The rear track wheel of a mower slides fore and aft between two side plates that stand 76 mm apart. Something has to link its axle to an M12 tension rod, which comes from the front on the wheel's mid-plane, in line with the axle. The wheel has a radius of 87 mm and is 36 mm wide. The axle is 20 mm in diameter. Spacer rings on it end 32 mm to either side of the mid-plane, so 6 mm is free between each ring and its plate; two bolts later clamp plates, link and rings together. The link must hold the axle square while the rod is adjusted, and come off without dismantling the wheel. The rod pushes against a track pull of up to 2.2 kN. Wet and gritty. 400 a year.

The free space is 6 mm on each side of the wheel, so the link is a U of 6 × 40 mm flat bar, 76 mm wide outside. Bending bar to shape wastes little and needs no weld. S235 takes the 9 mm inside radii easily.

The crossbar's inner face stands 92 mm ahead of the axle, which leaves 5 mm to the wheel. It is threaded M12, so the rod can be locked in it.

Each leg ends in an open slot, 20.4 mm wide, which slips over the axle from the front. Both slots are milled in one setting, so the axle sits square. The slots' closed ends push on the axle, and the tips reach 14 mm past its centre.

The crossbar is the tight spot. With 2.2 kN in the middle of 70 mm it sees about 115 MPa if the corners hold it fully and 230 MPa if they don't. Once the bolts are tight, friction takes part of that load.

The part in build123d (millimetres):

```python
"""Tension fork."""

import math
from build123d import *

BALL_BEARING = (20, 47, 14)  # 6204
BEAM_GAP = 76
FORK_W, FORK_T, FORK_TIP, FORK_SLOT = 40, 6, 14, 20.4
FORK_REACH = 98


def sin(degrees):
    return math.sin(math.radians(degrees))


def cos(degrees):
    return math.cos(math.radians(degrees))


def polar(radius, angle, centre=(0, 0)):
    return centre[0] + radius * cos(angle), centre[1] + radius * sin(angle)


def course(start, heading, steps, left=0):
    """Tangent edges, offset to the left: a step is a length, or a turn (degrees to the left, radius)."""
    here, edges = polar(left, heading + 90, start), []
    for step in steps:
        if isinstance(step, tuple):
            side = math.copysign(90, step[0])
            radius = step[1] - left * side / 90
            centre = polar(radius, heading + side, here)
            middle, there = (polar(radius, heading - side + step[0] * part, centre) for part in (0.5, 1))
            edges.append(Edge.make_three_point_arc(here, middle, there))
            heading += step[0]
        else:
            there = polar(step, heading, here)
            edges.append(Edge.make_line(here, there))
        here = there
    return edges


def strip(start, heading, steps, thickness):
    """The section of a bent sheet, which lies to the left of its course."""
    a, b = course(start, heading, steps), course(start, heading, steps, thickness)
    face = Face(Wire([*a, Edge.make_line(a[-1] @ 1, b[-1] @ 1), *reversed(b), Edge.make_line(b[0] @ 0, a[0] @ 0)]))
    return face if face.normal_at().Z > 0 else -face


def block(x, y, z, radius=0, along=Axis.Z, mode=Mode.ADD):
    """A box between limits, with the edges along one axis rounded, or all of them."""
    box = Solid.make_box(x[1] - x[0], y[1] - y[0], z[1] - z[0], Plane((x[0], y[0], z[0])))
    add(box.fillet(radius, box.edges().filter_by(along) if along else box.edges()) if radius else box, mode=mode)


def barrel(d, a, b, mode=Mode.ADD):
    """A cylinder between two points, or between two levels of the z axis."""
    a, b = (Vector(0, 0, p) if isinstance(p, (int, float)) else Vector(p) for p in (a, b))
    add(Solid.make_cylinder(d / 2, (b - a).length, Plane(a, z_dir=b - a)), mode=mode)


def fork_course():
    bend = 9 + FORK_T
    leg = FORK_REACH + FORK_TIP - bend
    return (-BEAM_GAP / 2, FORK_TIP), -90, [leg, (90, bend), BEAM_GAP - 2 * bend, (90, bend), leg]


with BuildPart() as fork:
    extrude(Plane.ZX * strip(*fork_course(), FORK_T), FORK_W / 2, both=True)
    block((-BALL_BEARING[0] / 2, FORK_TIP), (-FORK_SLOT / 2, FORK_SLOT / 2), (-BEAM_GAP, BEAM_GAP), mode=Mode.SUBTRACT)
    barrel(12, (-FORK_REACH, 0, 0), (FORK_T - FORK_REACH, 0, 0), Mode.SUBTRACT)  # the rod is locked in it, and carries it

result = fork.part
```
